Our 2U battery pack weighs up to 20 kg and rests on the rack's shelf angles. This part, one on each side, fixes it to the front posts and gives the user something to draw it out by. Allow a 100 N pull on one bracket.

Datum: the case's side wall at the plane of its front face, at half height. The case is 445 mm wide and 87 mm high. Rack (IEC 60297): 482.6 mm over all, M6 fixings 465.1 mm apart across and 76.2 mm up and down, and an opening of 450 mm between the posts. That leaves 2.5 mm on each side for everything, paint and screw heads included. The case wall has M4 threads 51 and 87 mm behind the front face, at 29.5 mm below and 15.5 mm above half height, the same on both sides. They are clinch nuts in 5.4 mm holes, and end 0.3 mm below the wall's outer face.

One part number for left and right, please: 4,000 a year, supplied loose for the customer to screw on.

Only 2.5 mm is free beside the case, so the leg along the wall is 2 mm DC01 steel and its screws must be sunk. The countersinks, 8.6 mm wide, hold DIN 965 M4 heads 0.1 mm below the surface. A larger head would stand out. The heads reach 0.3 mm through the leg, into the recesses over the clinch nuts.

The threads are not symmetrical about half height. I drill eight holes, the four needed and their mirror images, so the same piece turns over for the other side. The leg is 98 mm long.

The front flange reaches 18.8 mm out from the wall and has two slots of 9.5 x 6.8 mm for M6. Between them a tab 44 mm high turns forward by 25 mm for the fingers, with a round-ended relief at each side. A pull of 100 N on the tab, 17.8 mm out from the wall, gives 1,780 N·mm at the heel. Even if only the tab's 44 mm of height carried it, 44 x 2²/6 = 29 mm³ would see 61 MPa.

It is laser cut, bent at the heel and the tab, countersunk, tumbled and powder coated. Outer corners are rounded to 3 mm.

The model, in CadQuery:

```python
"""Rack bracket. x runs out from the case's side wall, y = 0 is the front face."""

import cadquery as cq

WIDTH = 445
HEIGHT = 87
THICK = 2
R = 1.2
CORNER_R = 3  # free corners
RACK_W, RACK_HOLES, RACK_SLOT = 482.6, (465.1, 76.2), (9.5, 6.8)
EAR_L, EAR_REACH = 98, (RACK_W - WIDTH) / 2
EAR_SCREWS_Y, EAR_SCREWS_Z = (51, 87), (-29.5, 15.5)  # from the front face, from half height
EAR_HOLE, M4_SINK = 5.8, 8.6  # hole and countersink for DIN 965 M4, whose head of 7.5 x 2.2 lies 0.1 under the face
PULL_L, PULL_H, PULL_RELIEF = 25, 44, 4.5  # tab between the rack screws, by which the pack is drawn out
SIDES = (-1, 1)
EAR_HOLES = [(y, k * z) for y in EAR_SCREWS_Y for z in EAR_SCREWS_Z for k in SIDES]  # mirrored: one bracket fits both sides


def folded(points, inner, outer, height):
    """Angle of sheet, centred on z = 0, bent at its inner and outer corner."""
    return (
        cq.Workplane("XY", origin=(0, 0, -height / 2))
        .polyline(points)
        .close()
        .extrude(height)
        .edges(cq.selectors.NearestToPointSelector((*inner, 0)))
        .fillet(R)
        .edges(cq.selectors.NearestToPointSelector((*outer, 0)))
        .fillet(R + THICK)
    )


def ear_cutouts(tip):
    """The rack slots, and round-ended reliefs beside the pull tab, in an ear that ends at x = tip."""
    slots = (
        cq.Workplane("XZ")
        .pushPoints([(tip - (RACK_W - RACK_HOLES[0]) / 2, k * RACK_HOLES[1] / 2) for k in SIDES])
        .slot2D(*RACK_SLOT)
        .extrude(THICK)
    )
    reliefs = (
        cq.Workplane("XZ")
        .pushPoints([(tip, k * (PULL_H + THICK) / 2) for k in SIDES])
        .slot2D(2 * PULL_RELIEF, THICK)
        .extrude(THICK)
    )
    return slots.union(reliefs)


half, root = THICK / 2, R + THICK

wall = folded(
    [
        (0, -EAR_L),
        (0, 0),
        (root + half, 0),
        (root + half, -THICK),
        (THICK, -THICK),
        (THICK, -EAR_L),
    ],
    inner=(THICK, -THICK),
    outer=(0, 0),
    height=HEIGHT,
)
wall = wall.edges("|X and <Y").fillet(CORNER_R)

# pull tab
tab = folded(
    [
        (root, -THICK),
        (EAR_REACH, -THICK),
        (EAR_REACH, PULL_L),
        (EAR_REACH - THICK, PULL_L),
        (EAR_REACH - THICK, 0),
        (root, 0),
    ],
    inner=(EAR_REACH - THICK, 0),
    outer=(EAR_REACH, -THICK),
    height=PULL_H,
)
tab = tab.edges("|X and >Y").fillet(CORNER_R)

flange = (
    cq.Workplane("XZ")
    .moveTo((root + EAR_REACH) / 2, 0)
    .rect(EAR_REACH - root, HEIGHT)
    .extrude(THICK)
    .edges("|Y and >X")
    .fillet(CORNER_R)
    .cut(cq.Workplane("XZ").moveTo(EAR_REACH, 0).rect(2 * root, PULL_H).extrude(THICK))
    .cut(ear_cutouts(EAR_REACH))
)

ear = wall.union(flange).union(tab)

result = (
    ear.copyWorkplane(cq.Workplane("YZ", origin=(THICK, 0, 0)))
    .pushPoints([(-y, z) for y, z in EAR_HOLES])
    .cskHole(EAR_HOLE, M4_SINK, 90)
)
```
